Inside a robot's hood, a connector panel stands above a wiring tray on two of these, one on each side, turned half round to each other; that makes 1,200 a year. From the tray's centre and top face, with y to the side: the panel's underside is 220.5 mm up and takes M4 screws at x = ±38, y = 44 mm; the tray is held by M5 screws at x = ±38, y = 68 mm, which can hold the leg too. A circuit board fills the space out to y = 51 mm, and everything must go down through a slot that ends at y = 76 mm. Plugs on the board have to be reached by hand from the side, and pushing a connector into the panel loads the pair with about 100 N.

The upper screws lie inside the board's edge and the lower ones outside it, so the leg becomes a Z: its wall stands at y = 54 mm, just clear of the board, with the head turned in and the foot turned out. The foot ends at y = 75 mm and passes the slot.

It is 2 mm galvanised DX51D, laser cut and bent twice with 2 mm inner radii; the zinc is on the sheet already. The leg is 100 mm wide, which takes screws 76 mm apart.

A window of 60 × 150 mm lets a hand through to the plugs and leaves a 20 mm strip on each side. Half of the 100 N, acting 11 mm off the wall's middle, bends these strips with 550 N mm, or about 20 MPa, so 2 mm is ample.

The laser leaves the window's edges sharp, and they would cut the hand that goes through. So they are broken by 0.3 mm all round, on both faces, before the leg is bent.

The leg is symmetrical about its middle, so the same piece fits both sides.

The part in CadQuery (millimetres):

```python
"""Bracket leg."""

import cadquery as cq

LEDGE_SCREW_Y = 64
TRAY_LEDGE_TOP = 583
HOOD_WALL = 3.5
WELL_FLOOR = 815
SHEET, PLATE, BEND_R = 2, 4, 2
SHEET_BREAK = 0.3  # on the cut edges that a hand meets
USER_TOP = WELL_FLOOR - HOOD_WALL
LEG_Y, LEG_HALF, LEG_FLANGE, LEG_SCREW_Y, LEG_PITCH, LEG_WINDOW = 54, 50, 19, 44, 76, (60, 150, 12)
CLEAR = {3: 3.4, 4: 4.5, 5: 5.5, 6: 6.6, 8: 9, 10: 11, 12: 13.5, 16: 17.5}

TRAY_TOP = TRAY_LEDGE_TOP + PLATE
LEG_H = USER_TOP - PLATE - TRAY_TOP

BEND_OUTER = BEND_R + SHEET
LEG_FRONT = LEG_Y + SHEET

# the bent sheet: top flange to the rear, wall, bottom flange to the front
leg = (
    cq.Workplane("YZ")
    .moveTo(LEG_FRONT - LEG_FLANGE, LEG_H - SHEET)
    .lineTo(LEG_Y - BEND_R, LEG_H - SHEET)
    .tangentArcPoint((BEND_R, -BEND_R))
    .lineTo(LEG_Y, BEND_OUTER)
    .tangentArcPoint((BEND_OUTER, -BEND_OUTER))
    .lineTo(LEG_FRONT + LEG_FLANGE, 0)
    .lineTo(LEG_FRONT + LEG_FLANGE, SHEET)
    .lineTo(LEG_FRONT + BEND_R, SHEET)
    .tangentArcPoint((-BEND_R, BEND_R))
    .lineTo(LEG_FRONT, LEG_H - BEND_OUTER)
    .tangentArcPoint((-BEND_OUTER, BEND_OUTER))
    .lineTo(LEG_FRONT - LEG_FLANGE, LEG_H)
    .close()
    .extrude(LEG_HALF, both=True)
)

# a hand reaches the plugs through it
width, height, corner_r = LEG_WINDOW
window = (
    cq.Workplane("XZ", origin=(0, 0, LEG_H / 2))
    .rect(width, height)
    .extrude(-100)
    .edges("|Y")
    .fillet(corner_r)
)
leg = leg.cut(window)

# the window's rims, on both faces of the wall
around_window = cq.selectors.BoxSelector(
    (-width / 2 - 1, LEG_Y - 1, (LEG_H - height) / 2 - 1),
    (width / 2 + 1, LEG_FRONT + 1, (LEG_H + height) / 2 + 1),
    boundingbox=True,
)
leg = leg.edges(around_window).edges("not |Y").chamfer(SHEET_BREAK)

# screw holes in the top and bottom flanges
screw_places = [(-LEG_PITCH / 2, 0), (LEG_PITCH / 2, 0)]
leg = (
    leg.copyWorkplane(cq.Workplane("XY", origin=(0, LEG_SCREW_Y, LEG_H)))
    .pushPoints(screw_places)
    .hole(CLEAR[4], SHEET)
    .copyWorkplane(cq.Workplane("XY", origin=(0, LEDGE_SCREW_Y + 4, SHEET)))
    .pushPoints(screw_places)
    .hole(CLEAR[5], SHEET)
)

result = leg
```
